A drone's arm folds straight down for transport. This is the fixed half of its hinge. The datum is the arm's axis at the face where the halves butt; x points outward.

- The inner arm, 39.8 mm round, ends at x = -5.5 and must be held over about 45 mm. Its leads pass through a 32 mm rubber bung at the butt face.
- The fold axis is level, across the arm, at z = -34, on a 6 mm pin. The moving half with its friction washers and brake plates fills 12 mm to each side of the middle.
- A spring pack outside one flank, 18.5 mm from the middle, must press the brake plates through a 12 mm sliding sleeve round the pin in the opposite flank. Each brake plate is keyed by a 3 mm pin at x = -11.5, z = -28.
- A lock seat with a 9 mm shank is bonded in from above at x = -10.1, its flange resting at z = 26.5.
- The moving half's heel, 10.4 mm from the pin's axis, must be stopped at 90 degrees.
- 211 N of thrust acts 478 mm out.
- 3,000 a year, in pesticide and wash water.

Sleeve, lugs, lock pad and stop in one piece would be slow to mill, and 3,000 a year pays for a die. So it is A380, cast with 1 degree of draft, then bored, drilled and reamed, and painted.

The sleeve is 50 mm long and 47 mm across at the butt. Its 40.1 mm bore leaves a thin glue line round the arm, and one M4 and two M3 screws back up the glue. Ribs 9 mm wide give those screws thread depth. A 5 mm floor with a 32 mm hole holds the bung.

Thrust closes the butt faces above the pin. With contact about 55 mm above it, 101 N m pulls the pin with 1.8 kN. The lugs are 20 mm across. The weaker one, with the 12 mm hole for the sleeve, is 6.2 mm thick and keeps 8 x 6.2 = 50 mm2, so half the pull gives 18 MPa. The lugs are milled flat to bear evenly. A pad under the sleeve, at z = -23.6, stops the heel.

The model, in CadQuery:

```python
"""Inner hinge half."""

import math
import cadquery as cq

SLEEVE_D, SLEEVE_L, BUTT_T, BUTT_BORE = 47, 50, 5, 32
SLEEVE_BORE = 40.1  # with a glue line of 0.2 round the carbon tube
SLEEVE_SCREWS = (28, 42)  # top screw and side screws, from the butt face
PIN_Z, PIN_D, KNUCKLE_R = -34, 6, 10
INNER_LUG = (12, 18.5)  # across the arm
LUG_STOCK, LAND_Z = 0.45, -23.8  # the lugs are milled flat up to this height
BRAKE_FLOAT = 0.3
BRAKE_PIN, BRAKE_PIN_AT = (3, 8), (-11.5, 6)  # diameter, length; x and z from the hinge pin
PIN_SLEEVE = (6.05, 11.96)  # bore, outside
STOP_Z, HEEL = -23.6, (5, 11)  # the pad under the inner half, and how far inboard of the pin the folded heel bears on it
RIB_OUT, RIB_W, CAST_DRAFT = 26.5, 9, 1
LOCK_X, LOCK_PAD, TONGUE = -10, 26.5, (28, 36.5, 18, 19)  # tongue: underside, top, width, reach
LOCK_DRAW = 0.1
LOCK_SEAT = (9, 6)
SEAT_GLUE = 0.2


def butt_plane(z=0):
    """The butt face, looking inboard along the arm."""
    return cq.Workplane(cq.Plane(origin=(0, 0, z), xDir=(0, -1, 0), normal=(-1, 0, 0)))


def along(width, z0, z1, length):
    """A rounded bar that leans inward on its way from the butt face."""
    section = cq.Sketch().rect(width, z1 - z0).vertices().fillet(1.5)
    return butt_plane((z0 + z1) / 2).placeSketch(section).extrude(length, taper=CAST_DRAFT)


y0, y1 = INNER_LUG

# the lugs, which thin to both sides of the die's parting
r = KNUCKLE_R
a = math.radians(40)
side = (
    cq.Workplane("XZ")
    .polyline([(0, -10), (-24, -10), (-24, -15), (-r * math.cos(a), PIN_Z - r * math.sin(a)), (0, PIN_Z)])
    .close()
    .extrude(30, both=True)
    .union(cq.Workplane("XZ", origin=(0, 0, PIN_Z)).circle(r).extrude(30, both=True))
)
reach = 30
lean = reach * math.tan(math.radians(CAST_DRAFT * 1.5))
near, far = y0 - LUG_STOCK, y1 + LUG_STOCK
lug = (
    cq.Workplane("XY")
    .polyline([
        (0, near), (reach, near + lean), (reach, far - lean),
        (0, far), (-reach, far - lean), (-reach, near + lean),
    ])
    .close()
    .extrude(60, both=True)
    .intersect(side)
)

# the casting: sleeve, ribs, lugs, lock pad and stop pad
half = (
    butt_plane()
    .circle(SLEEVE_D / 2)
    .extrude(SLEEVE_L, taper=CAST_DRAFT)
    .union(along(2 * RIB_OUT, -RIB_W / 2, RIB_W / 2, SLEEVE_L - 2))
    .union(along(RIB_W, 0, RIB_OUT, SLEEVE_SCREWS[0] + 7))
    .union(lug)
    .union(lug.mirror("XZ"))
    .union(along(TONGUE[2] + 2, 0, LOCK_PAD, TONGUE[3]))
    .union(along(2 * (near + 2), STOP_Z, 0, HEEL[1] + 1))
)

# the bore through the butt and for the tube
r = SLEEVE_BORE / 2
bore = (
    cq.Workplane("XY")
    .polyline([
        (0, 0),
        (0, BUTT_BORE / 2),
        (-BUTT_T, BUTT_BORE / 2 + 0.5 * BUTT_T / (BUTT_T + 1)),
        (-BUTT_T, r),
        (-SLEEVE_L + 0.6, r),
        (-SLEEVE_L, r + 0.6),
        (-SLEEVE_L, 0),
    ])
    .close()
    .revolve(360, (0, 0, 0), (1, 0, 0))
)
half = half.cut(bore)

# what is milled off the lugs, across y, so that washers and plates bear on flat faces
for a, b in [(-30, -y1), (-y0 - BRAKE_FLOAT, y0), (y1, 30)]:
    half = half.cut(
        cq.Workplane("XY", origin=(-30, a, LAND_Z - 30)).box(60, b - a, 30, centered=False)
    )

# sleeve screws
top_screw = cq.Workplane("XY", origin=(-SLEEVE_SCREWS[0], 0, RIB_OUT)).circle(4 / 2).extrude(-10)
side_screw = cq.Workplane("XZ", origin=(-SLEEVE_SCREWS[1], RIB_OUT, 0)).circle(3 / 2).extrude(10)
half = half.cut(top_screw).cut(side_screw).cut(side_screw.mirror("XZ"))

# hinge pin: its sleeve in one lug, the pin itself in the other, each with a chamfered mouth
sleeve_r, pin_r, sink = round(PIN_SLEEVE[1]) / 2, PIN_D / 2, 0.3
pin = (
    cq.Workplane("XY", origin=(0, 0, PIN_Z))
    .polyline([
        (0, -y1),
        (sleeve_r + sink, -y1),
        (sleeve_r, -y1 + sink),
        (sleeve_r, 0),
        (pin_r + sink, 0),
        (pin_r + sink, y0),
        (pin_r, y0 + sink),
        (pin_r, y1 + 3),
        (0, y1 + 3),
    ])
    .close()
    .revolve(360, (0, 0, 0), (0, 1, 0))
)
half = half.cut(pin)

# brake pins, through both lugs
keys = (
    cq.Workplane("XZ", origin=(BRAKE_PIN_AT[0], 0, PIN_Z + BRAKE_PIN_AT[1]))
    .circle(BRAKE_PIN[0] / 2)
    .extrude(y1 + 1, both=True)
)
half = half.cut(keys)

# lock seat
seat = (
    cq.Workplane("XY", origin=(LOCK_X - LOCK_DRAW, 0, LOCK_PAD))
    .circle((LOCK_SEAT[0] + SEAT_GLUE) / 2)
    .extrude(-9)
)
result = half.cut(seat)
```
